Each grease outlet needs a gauge and a relief valve connected to its line. This part joins them, at up to 276 bar. 4,000 a year.

Datum: the axis of a hollow M10 bolt and the face toward the pump, z outward. The bolt clamps the part with about 10 kN; its head's underside is at z 16.4. Grease leaves the bolt at a 6 mm wide waist centred at z 8.4.

The joints use soft iron rings, 10.2 × 13.5 × 1, which should stand 0.4 mm proud under the bolt's head and at the relief valve. On the pump side a ring and a 1 mm flange, also 13.5 mm across, are sunk completely.

The gauge has an R1/8 taper thread, 6 mm long, and points up. The relief valve has an M10 × 1 stud, 8 mm long, and points sideways, at right angles to gauge and bolt. Outdoors.

Three threaded or clamped joints at right angles make a small block, milled from flat bar. Free-cutting steel suits the drilling and tapping. It rusts outdoors, so the block's outside is painted, but not its threads and ring seats. It measures 26 × 36 × 16 mm, the thickness being set by the bolt and its ring.

Two drillings do all the porting. A 3 mm hole runs from the relief port into the 10.2 mm bolt hole, where it meets the waist. The gauge's hole, 15 mm off the bolt's axis, runs in from the top until it meets the same line. It is drilled 8.2 mm for the Rc1/8 taper tap; the model shows it straight, at 8.8 mm. No passage needs a plug.

The M10 relief thread leaves 3 mm of steel on each side. At 276 bar that is 27.6 × 10 / (2 × 3) = 46 MPa.

The ring seats are 14 mm across. Two are 0.6 mm deep, so the ring stands 0.4 proud and takes the squeeze. The one toward the pump is 2 mm deep, for ring and flange.

The model, in OpenSCAD:

```openscad
// Valve block.

$fn = 96;

M10 = [10, 1, 9];
R18 = [9.73, 0.907, 8.8];  // Rc1/8 to ISO 7-1 is a taper thread, tap drill 8.2; only the model shows it straight, at 8.8
DRILL_ANGLE = 140;
POINT = 0.5 / tan(DRILL_ANGLE / 2);  // length of a drill's point, in diameters
WAY_D = 3;
RING_SEAT = 14;
RING_T = 1;
RING_SUNK = 0.6;
BLOCK_EDGE = 10;
BLOCK_X = 16;
BLOCK_Y = 26;
BLOCK_T = 16;
BLOCK_CHAMFER = 0.6;
FLANGE_T = 1;
SLEEVE_SUNK = FLANGE_T + RING_T;
BOLT_HOLE = 10.2;
GAUGE_Y = 15;
GAUGE_TAP = 9.5;
RELIEF_PORT_TAP = 9.5;
eps = 0.01;


// Drills from the origin along -z.
module drill(d, depth, point = POINT) {
    rotate_extrude()
        polygon([[0, -depth - d * point], [d / 2, -depth], [d / 2, eps], [0, eps]]);
}

// A tapped hole, drilled a pitch and a half deeper.
module tap(thread, depth) {
    drill(thread[2], depth + 1.5 * thread[1]);
    drill(thread[0], depth, 0);
}

module relief_port() {
    translate([0, BLOCK_Y, BLOCK_T / 2]) rotate([-90, 0, 0]) children();
}

module gauge_port() {
    translate([BLOCK_X, GAUGE_Y, BLOCK_T / 2]) rotate([0, 90, 0]) children();
}

// The block's outline with its corners chamfered.
module outline() {
    x = BLOCK_EDGE + BLOCK_X;
    y = BLOCK_EDGE + BLOCK_Y;
    c = BLOCK_CHAMFER;
    translate([-BLOCK_EDGE, -BLOCK_EDGE]) hull() {
        translate([c, 0]) square([x - 2 * c, y]);
        translate([0, c]) square([x, y - 2 * c]);
    }
}

module blank() {
    hull() {
        linear_extrude(BLOCK_T) offset(delta = -BLOCK_CHAMFER) outline();
        translate([0, 0, BLOCK_CHAMFER])
            linear_extrude(BLOCK_T - 2 * BLOCK_CHAMFER) outline();
    }
}

difference() {
    blank();
    translate([0, 0, -eps]) cylinder(d = BOLT_HOLE, h = BLOCK_T + 2 * eps);
    relief_port() {
        tap(M10, RELIEF_PORT_TAP);
        drill(WAY_D, BLOCK_Y - WAY_D);
    }
    gauge_port() {
        drill(R18[2], BLOCK_X);
        drill(R18[0], GAUGE_TAP, 0);  // Rc1/8 to ISO 7-1
    }
    // ring seats
    rotate([180, 0, 0]) drill(RING_SEAT, SLEEVE_SUNK, 0);
    translate([0, 0, BLOCK_T]) drill(RING_SEAT, RING_SUNK, 0);
    relief_port() drill(RING_SEAT, RING_SUNK, 0);
}
```
